A sampler's removable plastic rack, 325 mm across with a 16.2 mm centre hole, sits on this hub, which joins it to a spindle; 300 hubs are needed a year. Taking the spindle's 38 mm seat as z = 0, a 15.97 mm pilot rises through the hub, three M3 threads lie at 15.5 mm radius, at 90°, 210° and 330°, and a 4 mm dowel stands up at the same radius at 270°; the rack's underside lies at z = 5, and it must fit one way only. A fixed bearing collar, 50 mm across, ends at z = -1 and the deck lies at z = -4, and spilled acid must not get into the collar; the drive gives up to 1.7 N·m, and a 50 N hand on the rack's rim adds 8.1 N·m of tilt.

Spills, tilt and clocking shape this part. It is a 100 mm disc, turned from 6061 and anodised. A 3 mm skirt hangs from its rim to 1 mm above the deck, 2 mm below the collar's top, so drips fall outside the collar.

A hand on the rack presses the hub's edge with 8.1 N·m / 50 mm = 162 N. Even if only 40 mm of the web's width carried it, the 5 mm web would see 30 MPa. The screws are countersunk so that the rack lies flat.

The dowel's hole is reamed to 4.03 mm and slides over the pin. Two more holes, 3.97 mm, take pressed pins for the rack. They stand 38 mm in front of the axis and 42 mm behind it, so the rack drops on one way only. Between them they take the drive's torque with about 21 N each. Skirt, seat face and pilot bore are cut in one chucking. The top face, on which the rack lies, is then cut with the seat face flat against the jaws, so the rack runs true.

The part in build123d (millimetres):

```python
"""Hub."""

import math
from collections import namedtuple
from build123d import *

UP = (0, 0, 1)
DOWN = (0, 0, -1)
PITCH = {2: 0.4, 3: 0.5, 4: 0.7, 5: 0.8, 6: 1, 8: 1.25, 12: 1.75}  # ISO metric coarse
CLEARANCE = {2: 2.4, 3: 3.4, 4: 4.5, 5: 5.5}
LEAD_IN = 0.4
pin_hole = 3.97
pin_slip = 4.03
hub_d, hub_web, hub_skirt, hub_pilot, hub_screw_r = 100, 5, 3, 16, 15.5
rack_pin_xy = [(0, -38), (0, 42)]
hub_dowel_xy = [(0, -hub_screw_r)]


def outline(points):
    """A face through points (u, v); a third number rounds that corner or, if negative, chamfers it."""
    if sum(a[0] * b[1] - b[0] * a[1] for a, b in zip(points, points[1:] + points[:1])) < 0:
        points = points[::-1]
    with BuildSketch() as sketch:
        Polygon(*[p[:2] for p in points], align=None)
        for u, v, size in (p for p in points if len(p) > 2 and p[2]):
            corner = sketch.vertices().sort_by_distance((u, v, 0))[0]
            fillet(corner, size) if size > 0 else chamfer(corner, -size)
    return sketch.sketch


def ring(r, count, start=0):
    """Points spaced evenly round a circle."""
    return [(r * math.cos(a), r * math.sin(a)) for a in (math.radians(start + 360 * k / count) for k in range(count))]


def top(points, z):
    """Mouths in a face that looks up; under() does the same for a face that looks down."""
    return [(x, y, z) for x, y in points], UP


def under(points, z=0):
    return [(x, y, z) for x, y in points], DOWN


Holes = namedtuple("Holes", "kind d at out depth blind head sink", defaults=(False, 0, 0))


def sunk(m, mouths, depth):
    """For ISO 10642 screws."""
    return Holes("sunk", CLEARANCE[m], *mouths, depth, head=round(2.24 * m, 2))


def reamed(d, mouths, depth):
    return Holes("reamed", d, *mouths, depth)


def hole_section(h):
    """Half the section of one hole, as (radius, depth)."""
    r, point = h.d / 2, math.tan(math.radians(31))
    if h.kind == "port":
        return [(r, 0), (r, h.depth - 2), (r - 0.5, h.depth - 2), (r - 0.5, h.depth), (0, h.depth)]
    mouth = {"sunk": [(h.head / 2, 0), (r, h.head / 2 - r)], "counterbored": [(h.head / 2, 0), (h.head / 2, h.sink), (r, h.sink)], "reamed": [(r + LEAD_IN, 0), (r, LEAD_IN)], "seat": [(r + LEAD_IN, 0), (r, LEAD_IN)]}.get(h.kind, [(r, 0)])
    if h.kind == "tapped" and h.blind:
        core, deep = r - PITCH[h.d] / 2, h.depth + 3 * PITCH[h.d]
        return [*mouth, (r, h.depth), (core, h.depth), (core, deep), (0, deep + core * point)]
    return [*mouth, (r, h.depth), (0, h.depth + r * point * (h.kind == "drilled" and h.blind))]


def drill(holes):
    """Cuts a table of holes into the part that is being built."""
    for h in holes.values():
        cutter = Solid.revolve((Plane.XZ * outline([(0, 0), *((r, -z) for r, z in hole_section(h))])).face(), 360, Axis.Z)
        with Locations(*[Plane(p, z_dir=h.out).location for p in h.at]):
            add(cutter, mode=Mode.SUBTRACT)


Turned = namedtuple("Turned", "z0 outside inside ends", defaults=((), (-LEAD_IN, -LEAD_IN)))


def contour(z0, steps, sign, ends):
    """Corners (r, z, break) along the outside (sign 1) or the bore (-1) of a turned piece."""
    radii = [[d / 2 for d in (s[0] if isinstance(s[0], tuple) else (s[0], s[0]))] for s in steps]
    sunken = [0 < k < len(steps) - 1 and sign * r[0] < min(sign * radii[k - 1][1], sign * radii[k + 1][0]) and r[0] > 0 for k, r in enumerate(radii)]
    points = []
    for k, step in enumerate(steps):
        for end, z, other in ((0, steps[k - 1][1] if k else z0, k - 1), (1, step[1], k + 1)):
            r = radii[k][end]
            if not 0 <= other < len(steps):
                size = ends[end]
            else:
                rise = sign * (r - radii[other][1 - end])
                size = -LEAD_IN * (sign > 0 and rise > 2 * LEAD_IN and not sunken[other])
            if len(step) > 2 and size and sign > 0:
                size = -round(0.65 * step[2], 1)
            if not points or points[-1][:2] != (r, z):
                points.append((r, z, size if r and not (sign < 0 and len(step) > 2) else 0))
    return points


def section(piece):
    """The half section of a turned piece, in the XZ plane."""
    bore = contour(piece.z0, piece.inside or [(0, piece.outside[-1][1])], -1, (-LEAD_IN, -LEAD_IN))
    return Plane.XZ * outline(contour(piece.z0, piece.outside, 1, piece.ends) + bore[::-1])


hub_steps = Turned(-hub_skirt, [(hub_d, hub_web)], [(hub_d - 8, 0), (hub_pilot, hub_web)])
hub_holes = {"spindle": sunk(3, top(ring(hub_screw_r, 3, 90), hub_web), hub_web), "dowel": reamed(pin_slip, under(hub_dowel_xy), hub_web), "pins": reamed(pin_hole, top(rack_pin_xy, hub_web), hub_web)}

with BuildPart() as hub:
    revolve(section(hub_steps), Axis.Z)
    drill(hub_holes)

result = hub.part
```
